A robot arm stands on a steel pedestal, and this part closes the pedestal's head and carries the arm. Positions are from the arm's vertical axis; "front" is −y.
- Above: a mounting plate 196 square, held by four M8 screws on a 120 square that reach 13.5 into this part.
- Below: two upright steel cheeks, 10 thick, outer faces 190 apart, from y = −135 to 205. Two 6 mm cross walls stand between them, at y = 70 to 76 and 199 to 205.
- Also below: a 20 mm square steel strut, centred at x = 64, its front face at y = −140.
- Loads from the arm: 313 Nm of tilt in any direction, 346 Nm about the axis, 520 N of weight.
- Indoor packing hall. 200 a year.

Everything below is steel, so the top is S235 and is welded on. It is a flat plate with four holes: laser cut, then drilled and tapped.

It measures 220 × 350, from y = −140 to 210. That covers the strut and stands 15 past each cheek, which leaves a ledge for a fillet weld from outside.

Strength doesn't set the thickness. A tilt of 313 Nm across the 170 between the cheeks gives 1,840 N at each. The screws lie 25 inside, so the plate bends under 46 Nm. On a strip 120 wide and 20 thick that is 6 MPa. The 20 mm take the full 13.5 of M8 thread with room to spare, and keep the seat stiff under a reversing load.

The threads run right through, so they can be tapped cleanly. They are masked from the powder coat, and so is the 196 square under the mounting plate: a coat there would creep, and the short screws would lose their preload under the reversing load.

CAD program (CadQuery, mm):

```python
"""Pedestal top."""

import cadquery as cq

MOUNT_BOLTS = 120
MOUNT_THREAD = 8
TOP_W, TOP_T, TOP_FRONT, TOP_BACK = 220, 20, -140, 210

result = (
    cq.Workplane("XY", origin=(0, TOP_FRONT, 0))
    .box(TOP_W, TOP_BACK - TOP_FRONT, TOP_T, centered=(True, False, False))
    .edges("|Z")
    .fillet(2)
    .faces(">Z")
    .workplane(origin=(0, 0, TOP_T))
    .rarray(MOUNT_BOLTS, MOUNT_BOLTS, 2, 2)
    .hole(MOUNT_THREAD)
)
```
